- Leads one heater wire from a terminal box through a round heat shield, and helps to hold the box on the shield.
- Datum: the inner face of the box's back wall; depths go from there toward the shield.
- Back wall: 1.2 mm thick, with a 13.2 mm hole.
- Shield: curved, 0.9 mm thick, with a 13.2 mm hole. Because of the curve, its outer face starts at about 13 mm and its inner face ends at 15 mm.
- A ceramic tube of 9.8 mm diameter and 20 mm length is cemented inside. Its flange, 13 mm across, stays in the box.
- Two of these sit side by side, 18 mm apart.
- Heaters at 350 °C lie behind the shield.
- Two per pump, so 600 a year.

The bush has to bridge two thin sheets and be brazed to both, so it is a plain sleeve with a rim. It is turned from stainless bar, which stands the heat and brazes to stainless sheet, and parted off behind the rim.

The body is 13 mm in diameter, 0.1 mm smaller all round than the holes, a good gap for braze. It reaches 17 mm deep, so even where the shield curves away it stands 2 mm through.

A rim of 15 mm diameter and 1.5 mm thickness stops against the box's back wall and sets the depth. Two rims at 18 mm pitch keep 3 mm between them. The rim also gives the ceramic's 13 mm flange a full seat.

The 10 mm bore leaves 0.1 mm round the ceramic for cement. The ceramic is longer than the bush and ends 1.5 mm beyond it, so the wire never touches a metal edge.

The model, in build123d:

```python
"""Lead bush."""

from build123d import *

BUSH_D = 13
BUSH_BORE = 10
BUSH_RIM = 15
BUSH_L = 17
BUSH_OUT = [(BUSH_RIM / 2, 1.5), (BUSH_RIM / 2, 0), (BUSH_D / 2, 0), (BUSH_D / 2, -BUSH_L)]
outside = BUSH_OUT
inside = [(BUSH_BORE / 2, BUSH_OUT[0][1]), (BUSH_BORE / 2, -BUSH_L)]

inside = inside or [(0, outside[0][1]), (0, outside[-1][1])]
with BuildPart() as part:
    with BuildSketch(Plane.XZ):
        Polygon(*outside, *inside[::-1], align=None)
    revolve(axis=Axis.Z)

result = part.part
```
